Each side of a robot's forearm carries a small belt drive, and each needs a guard. Datum: x along the forearm, wrist axis at x = 295 mm; y outward from the middle plane.

- The guard sits on a flat cheek at y = 42. The cheek's outline has radius 39.8 about the wrist axis and widens smoothly to about 44 mm half-height at x = 126.
- There a collar on the forearm ends in a step, which rises to y = 60.
- M3 threads at x = 146, z = ±36.5 and x = 250, z = ±34. Both cheeks are alike.
- Pulleys and shafts reach y = 56.5.
- A round flange of 70 mm about the wrist axis reaches y = 47.
- Belts run at up to 4,000 rpm; fingers must be kept out.
- Indoor use.
- 2,000 a year.

Both cheeks are symmetrical about the forearm's axis, so one shape can guard either side when turned over. That halves the moulds. ABS with a 2.5 mm wall keeps fingers out and survives knocks.

The cover is 208 mm long and 18 mm deep. Its inside roof at y = 57.5 clears the pulleys by 1 mm. It is kept that shallow so that its outside runs on level with the collar at y = 60. The end toward the collar is open, since the collar's step closes it, with a seam of 0.4 mm at the cheek.

Round the wrist the side stays steep at first, so that the 70 mm flange fits inside with about 1 mm to spare, and only then rolls over to the top. Four M3 screws sit in drafted wells and press the 2.5 mm rim straight onto the cheek.

CAD program (CadQuery, mm):

```python
"""Forearm cover."""

import math
import cadquery as cq

FOREARM = 295
CLEAR = {2: 2.4, 3: 3.4, 4: 4.5, 5: 5.5, 6: 6.6}
FLANGED_HEAD = {3: (6.9, 2), 4: (9.4, 2.5)}  # ISO 7380-2: flange diameter, key
COVER_WALL = 2.5
WELL_WALL = 1.8  # of the tubes that sink the cover screws
SEAM = 0.4
FORE, FORE_BELLY = [(90, 46), (FOREARM, 42)], 3000  # x, radius of the end circles; radius of the arcs that join them
FORE_COLLAR = 126
CHEEK_OUT = 42
FORE_SIDE = [(0, 0), (22, 0.8), (CHEEK_OUT, 2.2), (49, 4), (55, 9), (59, 17), (60, 29)]  # y, inset
FORE_COVER_SCREWS = [(146, -36.5), (146, 36.5), (250, -34), (250, 34)]  # x, z
FAR = 500


def even(rows, count):
    """Rows at even steps, on curves that pass through the given ones and never overshoot them."""
    steps = [math.dist(a, b) for a, b in zip(rows, rows[1:])]
    rates = [[(v - u) / h for u, v in zip(a, b)] for a, b, h in zip(rows, rows[1:], steps)]
    slopes = [rates[0], *([2 * p * q / (p + q) if p * q > 0 else 0 for p, q in zip(a, b)] for a, b in zip(rates, rates[1:])), rates[-1]]
    out = []
    for i in range(count):
        s, k = i * sum(steps) / (count - 1), 0
        while k < len(steps) - 1 and s > steps[k]:
            s, k = s - steps[k], k + 1
        t, h = s / steps[k], steps[k]
        out.append([(1 + 2 * t) * (1 - t) ** 2 * a + t * (1 - t) ** 2 * h * p + t * t * (3 - 2 * t) * b + t * t * (t - 1) * h * q
                    for a, b, p, q in zip(rows[k], rows[k + 1], slopes[k], slopes[k + 1])])
    return out


def lobes(y, inset):
    """The side outline round the two end circles, joined by belly arcs."""
    (xa, ra), (xb, rb) = FORE
    span = xb - xa
    run = ((FORE_BELLY - ra) ** 2 - (FORE_BELLY - rb) ** 2 + span ** 2) / (2 * span)
    cx, cz = xa + run, math.sqrt((FORE_BELLY - ra) ** 2 - run ** 2)

    def belly(x):
        """The point of the lower arc on the ray from its centre through (x, 0)."""
        k = (FORE_BELLY - inset) / math.hypot(x - cx, cz)
        return cx + (x - cx) * k, cz * (1 - k)

    (x0, z0), (x1, z1), (x2, z2) = belly(xa), belly((xa + xb) / 2), belly(xb)
    return (
        cq.Workplane("XZ", origin=(0, y, 0))
        .moveTo(x0, z0)
        .threePointArc((x1, z1), (x2, z2))
        .threePointArc((xb + rb - inset, 0), (x2, -z2))
        .threePointArc((x1, -z1), (x0, -z0))
        .threePointArc((xa - ra + inset, 0), (x0, z0))
        .wire()
        .val()
    )


def pillow(rows):
    """A solid across the robot: the side outline, drawn in by rows (y, inset)."""
    return cq.Workplane(obj=cq.Solid.makeLoft([lobes(y, inset) for y, inset in even(rows, 2 * len(rows) + 2)]))


def lining(rows, wall):
    """The rows (y, inset) of the room inside a pillow."""
    inner = []
    for k, (y, inset) in enumerate(rows):
        (y0, i0), (y1, i1) = rows[max(k - 1, 0)], rows[min(k + 1, len(rows) - 1)]
        share = wall / math.hypot(y1 - y0, i1 - i0)
        inner.append((y - (i1 - i0) * share, inset + (y1 - y0) * share))
    return inner


def wells(d, start):
    """A round well at each screw, d wide at its start and wider outward."""
    height = 60
    end = d / 2 + height * math.tan(math.radians(0.75))
    well = cq.Solid.makeCone(d / 2, end, height, cq.Vector(0, 0, 0), cq.Vector(0, 0, -1))
    return (
        cq.Workplane("XZ", origin=(0, start, 0))
        .pushPoints(FORE_COVER_SCREWS)
        .eachpoint(lambda loc: well.moved(loc), True)
    )


well = FLANGED_HEAD[3][0] + 1
holes = (
    cq.Workplane("XZ", origin=(0, CHEEK_OUT - 1, 0))
    .pushPoints(FORE_COVER_SCREWS)
    .circle(CLEAR[3] / 2)
    .extrude(-(COVER_WALL + 2))
)
outside = pillow(FORE_SIDE).cut(wells(well, CHEEK_OUT + COVER_WALL)).cut(holes)

(y, inset), *rest = lining(FORE_SIDE, COVER_WALL)
room = pillow([(y - 1, inset - 0.1), *rest]).cut(wells(well + 2 * WELL_WALL, CHEEK_OUT - 3))

zone = (
    cq.Workplane("XY")
    .polyline([
        (FORE_COLLAR + SEAM, CHEEK_OUT),
        (FAR, CHEEK_OUT),
        (FAR, CHEEK_OUT + 20),
        (FORE_COLLAR + 2 * SEAM, CHEEK_OUT + 20),
    ])
    .close()
    .extrude(FAR, both=True)
)

result = outside.cut(room).intersect(zone)
```
